Two lapped steel halves of a pair of pliers turn and slide on this pivot, which must stay with the upper one for good. Taking the lower half's outer face as zero, that half is 7 mm thick and has a slot 8 mm wide with straight walls up to 5.1 mm; the upper half lies from 7.15 to 11.2 mm and has a 7.9 mm hole that widens to 8.5 mm over its last 2 mm. The pivot slides 20.4 mm either way when the pliers are open, bears on the slot's side with 250 N in a squeeze, resists a pull of 1.4 kN when a handle is forced sideways, keeps the 0.15 mm play between the halves, and may make the joint no thicker than 18 mm; 200,000 are needed a year.

A screw and nut could work loose and would stand too high, so this is a solid rivet with low domed heads of 2.8 and 2.3 mm, 16.3 mm over all.

The 7.8 mm shank has 0.2 mm of clearance in the slot. The back head is 15 mm wide and bears on 3.5 mm either side of the slot. It holds about 7 mm of wire, under one diameter, which cold heading gathers easily. The plain shank has no shoulder: a stepped anvil sets the play while the tail is spun over. About 3 mm of spare tail fills the tapered hole and forms the 10.5 mm front head.

A pull of 1.4 kN over 48 mm² is only 29 MPa. The side load decides the hardness: 250 N on a 5.1 mm line contact gives about 700 MPa, near where soft wire dents. The sliding length of the 23MnB4 steel is induction hardened to 34 HRC, and the tail stays soft for spinning.

CAD program (FreeCAD, mm):

```python
"""Rivet. As set, its tail swollen into the hole; z = 0 is the face of the back head."""

from math import radians, sqrt, tan

import FreeCAD as App
import Part
from FreeCAD import Vector

THICK = 11.2  # jaws and joint
SHANK_T, END_PLAY = 7, 0.15  # the lower half's share of the joint, and its play under the rivet's head
CHEEK_T = THICK - SHANK_T - END_PLAY
UNDERCUT = 8  # the hole's taper, in degrees from its axis
HOLE_D, TAPER_DEPTH = 7.9, 2  # the hole widens toward the outer face and locks the rivet
TAPER_D = HOLE_D + 2 * TAPER_DEPTH * tan(radians(UNDERCUT))
SLOT_W = 8
RIVET_D = SLOT_W - 0.2
BACK_HEAD_D, BACK_HEAD_H, BACK_RIM = 15, 2.8, 1
HEAD_D, HEAD_H, HEAD_RIM = 10.5, 2.3, 0.6
PIP_D, PIP_DEPTH = 1, 0.2


def dome_radius(diameter, height):
    """Radius of the sphere whose cap has this diameter and height."""
    return ((diameter / 2) ** 2 + height**2) / (2 * height)


crown = THICK + HEAD_H
back_r = dome_radius(BACK_HEAD_D, BACK_HEAD_H - BACK_RIM)
dome_r = dome_radius(HEAD_D, HEAD_H - HEAD_RIM)

back_dome = Part.Arc(
    Vector(0, 0, -BACK_HEAD_H),
    Vector(BACK_HEAD_D / 4, 0, -BACK_HEAD_H + back_r - sqrt(back_r**2 - (BACK_HEAD_D / 4) ** 2)),
    Vector(BACK_HEAD_D / 2, 0, -BACK_RIM),
).toShape()
side = Part.makePolygon([
    Vector(BACK_HEAD_D / 2, 0, -BACK_RIM),
    Vector(BACK_HEAD_D / 2, 0, 0),
    Vector(RIVET_D / 2, 0, 0),
    Vector(RIVET_D / 2, 0, SHANK_T),
    Vector(HOLE_D / 2, 0, THICK - CHEEK_T),
    Vector(HOLE_D / 2, 0, THICK - TAPER_DEPTH),
    Vector(TAPER_D / 2, 0, THICK),
    Vector(HEAD_D / 2, 0, THICK),
    Vector(HEAD_D / 2, 0, THICK + HEAD_RIM),
])
head_dome = Part.Arc(
    Vector(HEAD_D / 2, 0, THICK + HEAD_RIM),
    Vector(HEAD_D / 4, 0, crown - dome_r + sqrt(dome_r**2 - (HEAD_D / 4) ** 2)),
    Vector(0, 0, crown),
).toShape()
axis = Part.LineSegment(Vector(0, 0, crown), Vector(0, 0, -BACK_HEAD_H)).toShape()

profile = Part.Face(Part.Wire([back_dome, *side.Edges, head_dome, axis]))
body = profile.revolve(Vector(0, 0, 0), Vector(0, 0, 1), 360)

# the rims of both heads
rim_centres = [Vector(0, 0, -BACK_RIM), Vector(0, 0, THICK + HEAD_RIM)]
rims = [e for e in body.Edges if any(e.CenterOfMass.isEqual(c, 1e-4) for c in rim_centres)]
body = body.makeFillet(HEAD_RIM, rims)

# the riveter's centre
pip = Part.makeCone(0, PIP_D / 2, PIP_DEPTH, Vector(0, 0, crown - PIP_DEPTH))

result = body.cut(pip)
Part.show(result)
```
